Positions run outward from the mouth of the piston's bore in the pump head.
- Job: when a washer's trigger closes, water pressure moves this piston 3 mm outward. It pulls a bypass valve open and presses a switch.
- Bore: 8.05 mm, 13 mm deep, with a 0.8 mm lead-in; beyond its mouth the room is 14.5 mm wide.
- Bypass valve: 5 mm stem with its shoulder at -8, and an M3 stud 6 mm long. It pulls with up to 180 N.
- Spring: 8.9 mm inside, 13.5 outside, 24 long as fitted, against a cap at 26.5. 244 N at rest, 353 N after the stroke.
- The cap has a 6 mm hole as far as 38.5.
- Rubber grommet: 4.8 mm bore, from 40.4 to 46. The piston slides in it, and it keeps water out of the switch's hood.
- Switch button: at 47.6, to be pressed in by 1.5 to 2.2 mm.
- Cold water at up to 13.8 MPa. 50,000 a year.

One slim part has to seal, carry the spring and reach the switch, all in water, so it is stainless 304. Its stepped shape suits cold heading, which at 50,000 a year saves turning a 13 mm collar out of bar. Only the seal groove is turned and the end tapped M3.

The head is 7.95 mm in the 8.05 mm bore. Its groove lies 4.5 to 6.5 mm inside the mouth at rest and 1.5 to 3.5 mm inside after the stroke, so the O-ring never reaches the lead-in. The groove's 5.7 mm root squeezes a 1.5 mm ring by about a fifth and leaves 1.35 mm of wall round the M3 thread.

A 13 mm collar, 2 mm thick, seats the spring, and an 8 mm shank centres it. The shank tapers to a 5 mm tail before the cap, with 1.5 mm to spare at full stroke. The tail ends at 46.5, so 3 mm of travel presses the button in by 1.9 mm.

The part in FreeCAD (millimetres):

```python
"""Unloader piston. z runs outward; the mouth of its bore in the pump head is at z = 15."""

import FreeCAD as App
import Part
from FreeCAD import Vector

PISTON_D = 8
STEM_D = 5
PISTON_FACE = 7
SPRING_SEAT = 17.5
STEM_END = 61.5


def groove(d, root, start, width):
    return [(d, start), (root, start), (root, start + width), (d, start + width)]


PISTON_GROOVE = (5.7, PISTON_FACE + 1.5, 2)

# outside corners as (diameter, z)
outside = [
    (0, PISTON_FACE),
    (PISTON_D - 1, PISTON_FACE),
    (PISTON_D - 0.05, PISTON_FACE + 0.6),
    *groove(PISTON_D - 0.05, *PISTON_GROOVE),
    (PISTON_D - 0.05, SPRING_SEAT - 2),
    (13, SPRING_SEAT - 2),
    (13, SPRING_SEAT),
    (8, SPRING_SEAT),
    (8, 34),
    (STEM_D, 37),
    (STEM_D, STEM_END - 0.5),
    (STEM_D - 1, STEM_END),
    (0, STEM_END),
]

points = [Vector(d / 2, 0, z) for d, z in outside]
profile = Part.Face(Part.makePolygon(points + points[:1]))
body = profile.revolve(Vector(0, 0, 0), Vector(0, 0, 1), 360)

# tapped bore, M3 x 0.5, with its tapping drill running 1 deeper
thread = Part.makeCylinder(3 / 2, 7, Vector(0, 0, PISTON_FACE))
drill = Part.makeCylinder(2.5 / 2, 8, Vector(0, 0, PISTON_FACE))

result = body.cut(thread).cut(drill)
Part.show(result)
```
